Please design the front end wall of a boiling tank for a noodle cooker. Electrical terminals sit right in front of it, so it must stay tight.

Measure from the tank's centreline and inside floor. The tank body is a folded trough, 424 mm wide inside, with 1.5 mm walls and 6 mm inside corner radii; your wall closes its end and is welded on. The deck's underside lies 260.8 above the floor.

Heater bushes, M12, pass through at height 21, at 32, 64, 96, 128, 160 and 192 to each side. Sensor bushes, also M12, pass at height 59: at 64 and 112 to each side, and at 160 to the right. Each has a 19 mm sealing ring inside and an 18 mm nut outside. Starchy water boils at up to the full height. We build 200 a year.

A full tank pushes on this wall with only about ½ × 2.6 kPa × 0.424 × 0.262 m = 140 N, so welding and sealing set the thickness. I use 1.5 mm 304, equal to the trough's wall, so both edges melt evenly under the TIG torch.

The wall stays flat and is only laser-cut. It covers the end of the trough: 427 mm wide, with lower corners of 7.5 mm, which is the 6 mm inside radius plus the wall. The weld then follows one flush outside edge. The top stops at the deck's underside.

All seventeen holes are 12.4 mm, giving the M12 bushes 0.4 mm of clearance while leaving the 19 mm rings a broad flat land. At the 32 mm pitch, neighbouring rings are 13 mm apart. No fold or stiffener comes near them, because a ring needs flat metal to seal.

The model, in OpenSCAD:

```openscad
// Tank front. z counts from the room's floor, so the tank's inside floor lies at z = 573; the outer face is at y = 0.

$fn = 96;

SKIN = 1.2;
TANK_WALL = 1.5;
DECK_Z = 835;
FRAME_TOP = DECK_Z - SKIN;
TANK_HALF = 212;
TANK_FLOOR = 573;
TANK_RADIUS = 6;
TANK_UNDER = TANK_FLOOR - TANK_WALL;
ELEMENT_Z = 594;
ELEMENT_SPAN = 32;
ELEMENT_XS = [for (side = [-1, 1], x = [48, 112, 176]) side * x];
SHEATH_XS = [for (x = ELEMENT_XS, e = [-1, 1]) x + e * ELEMENT_SPAN / 2];
PROBE_Z = 632;
PROBE_X = 64;
BULB_X = 112;
ELECTRODE_X = 160;
BUSH_D = 12;
TANK_BUSHES = concat(
    [for (x = SHEATH_XS) [x, ELEMENT_Z]],
    [for (x = [-PROBE_X, PROBE_X, -BULB_X, BULB_X, ELECTRODE_X]) [x, PROBE_Z]]
);
eps = 0.01;

// Extrudes an XZ profile from y = start to y = end.
module pad_y(start, end) {
    translate([0, end, 0])
        rotate([90, 0, 0])
            linear_extrude(end - start)
                children();
}

module tank_back() {
    half = TANK_HALF + TANK_WALL;
    r = TANK_RADIUS + TANK_WALL;
    pad_y(0, TANK_WALL)
        hull() {
            for (side = [-1, 1])
                translate([side * (half - r), TANK_UNDER + r])
                    circle(r);
            translate([-half, TANK_UNDER + r])
                square([2 * half, FRAME_TOP - TANK_UNDER - r]);
        }
}

difference() {
    tank_back();
    pad_y(-eps, TANK_WALL + eps)
        for (place = TANK_BUSHES)
            translate(place)
                circle(d = BUSH_D + 0.4);
}
```
